On a welding robot, the wrist swings between the two tines of a fork. At the left tine one part has to support the wrist and also let a small drive shaft through its middle.

Take the tine's outer seat as zero, outward positive. The seat is 51 mm across, with a 32 mm bore that ends at −6 mm on the inside. The wrist's ball bearing (25 × 37 × 7 mm) lies from −16 to −9 mm, and its inner ring has to slide onto your part. The other tine holds the wrist endwise, so this ring must stay free to move along your part. The drive shaft is 8 mm in diameter from −16 mm outward and runs in 688 bearings (8 × 16 × 5 mm). Its pulley's flange starts at 10 mm and the belt's middle is at 15.75 mm.

Loads: up to 350 N across from the wrist, 90 N from the belt, and 110 N from a gear on the drive shaft's inner end, at −20.5 mm. The fitter pushes your part in by hand from outside, with the wrist already between the tines. 200 needed yearly.

Pushing it in from outside means that every step has to grow outward: a 24.98 mm journal for the wrist's bearing, a 28 mm step, a 31.96 mm spigot in the tine, and a 50 mm flange on the seat. Four M4 screws on a 41 mm circle hold the flange, which is 4 mm thick.

The journal is ground 0.02 mm under the bearing's bore, so it slides into the ring. A loose fit like that would wear aluminium, so the piece is turned from C45 and blackened.

The 28 mm step starts at −8.5 mm, which leaves the ring 0.5 mm. A step at −9 mm would stand right against the ring, and with the least error in length the flange's screws would press on the bearing endwise.

The shaft's two bearings sit in 15.99 mm seats at the very ends, 20.5 mm apart between centres, with a 14 mm bore between them as shoulders. A 24 mm nose carries the outer one to 9.5 mm, 0.5 mm short of the pulley. The belt's 90 N then puts 90 × 29.25/20.5 = 128 N on the outer bearing and 38 N on the inner. The gear adds up to 38 and 148 N, so neither carries more than 190 N.

The part in OpenSCAD (millimetres):

```openscad
// J6 sleeve, turned about z, which points outward; the tine's outer seat, zero in the brief, lies at z = 69.

$fn = 96;
eps = 0.01;

LEAD = 0.5;  // lead-in chamfer
PLAY = 0.04;  // of a spigot in its bore
SNUG = 0.01;  // under size (M7), on the seats of outer rings
CLEAR = 4.5;  // M4
TINE_INSIDE = 63;
SMALL_BEARING = [8, 16, 5];
EAR_BEARING = [25, 37, 7];
HUB_END = 78.5;
SMALL_SEAT = SMALL_BEARING[1] - SNUG;
J6_SEAT = 69;
J6_SLEEVE_SCREWS = 41;  // pitch circle
EAR_BEARING_Y = 53;
EAR_SEAT = EAR_BEARING[0] - 0.02;  // ground; the wrist's bearing floats on it, and the sleeve slides into the ring by hand
EAR_FLOAT = 0.5;  // between that ring and the 28 mm step
J6_SLEEVE = [
    [SMALL_SEAT, EAR_BEARING_Y, 0.3],
    [EAR_SEAT, EAR_BEARING_Y, 0.3],
    [EAR_SEAT, EAR_BEARING_Y + 7 + EAR_FLOAT],
    [28, EAR_BEARING_Y + 7 + EAR_FLOAT],
    [28, TINE_INSIDE],
    [32 - PLAY, TINE_INSIDE, LEAD],
    [32 - PLAY, J6_SEAT],
    [50, J6_SEAT],
    [50, J6_SEAT + 4, 0.3],
    [24, J6_SEAT + 4],
    [24, HUB_END, 0.3],
    [SMALL_SEAT, HUB_END, 0.3],
    [SMALL_SEAT, HUB_END - 5],
    [14, HUB_END - 5],
    [14, EAR_BEARING_Y + 5],
    [SMALL_SEAT, EAR_BEARING_Y + 5]
];

function half_point(corner) = [corner[0] / 2, corner[1]];

// The point at this distance from one point toward another.
function toward(from, to, distance) = from + (to - from) * distance / norm(to - from);

// The corners [diameter, level] of a turned profile; a third size on a corner is its chamfer.
function chamfered(profile) =
    let (n = len(profile))
    [for (i = [0 : n - 1])
        let (corner = profile[i], p = half_point(corner))
        each len(corner) > 2
            ? [for (k = [i + n - 1, i + 1]) toward(p, half_point(profile[k % n]), corner[2])]
            : [p]];

module turn(profile) {
    rotate_extrude()
        polygon(chamfered(profile));
}

difference() {
    turn(J6_SLEEVE);

    // screws
    for (angle = [45 : 90 : 315])
        rotate([0, 0, angle])
            translate([J6_SLEEVE_SCREWS / 2, 0, J6_SEAT - 1])
                cylinder(d = CLEAR, h = 5 + eps);
}
```
